The piston of an oil buffer has ports that must be shut while it is driven in and open while a light spring pushes it out again. A loose valve under the piston does this.

- Piston: flat underside with six 4 mm ports on a 21.5 mm circle.
- Guide: a 10 mm neck below the piston, 3 mm long, ending at a 22 mm washer.
- Liner round the piston: 28 mm bore. On the return stroke, the oil from the ports must get past the valve here.
- Pressure: about 53 MPa from below on the downstroke, nothing to speak of on the return.
- The oil leaves the liner through 1 mm orifices, so nothing may flake off the valve.
- Only the oil and its own weight move it.
- Mineral oil, -25 to +40 °C; 10,000 strokes; 300 pieces a year.

A plain flat ring can shut all six ports at once. It is 26.4 mm outside, 10.4 mm inside and 1.5 mm thick.

The outside diameter is a compromise. The ports reach out to a radius of 12.75 mm and the ring to 13.2 mm, so it still covers them when it sits 0.2 mm off centre on the neck. Towards the liner it leaves a gap of 68 mm², close to the 75 mm² of the ports. The oil has to pass both in turn, and together they let through as much as one opening of 75 x 68 / √(75² + 68²) = 50 mm². At the same pressure the return is therefore about a third slower than through the ports alone. That is the price of covering them, and the brief sets no time for the return.

The thickness takes half of the 3 mm neck and leaves 1.5 mm of lift. Over a 4 mm port the ring bends like a small clamped disc: 0.75 x 53 x 2² / 1.5² = 71 MPa, which is low for stainless steel 304.

Cold-rolled 304 sheet is flat and smooth enough to seal as bought, and needs no coating that could come off into the orifices. The ring is laser cut, then tumbled to take off the burr.

CAD program (build123d, mm):

```python
"""Buffer valve. Shuts the piston's ports as it goes in, and drops to let it come out quickly."""

from build123d import *

Z = Vector(0, 0, 1)
ON_BASE = (Align.CENTER, Align.CENTER, Align.MIN)
CUT = Mode.SUBTRACT
SLEEVE_BORE = 28


def boss(d, length, places=((0, 0, 0),), along=Z, mode=Mode.ADD):
    with Locations(*[Plane(Vector(*p), z_dir=along).location for p in places]):
        Cylinder(d / 2, length, align=ON_BASE, mode=mode)


def bore(d, length, places=((0, 0, 0),), along=Z):
    boss(d, length, places, along, CUT)


inside = 10.4
outside = SLEEVE_BORE - 1.6
length = 1.5

with BuildPart() as part:
    boss(outside, length)
    bore(inside, length)

result = part.part
```
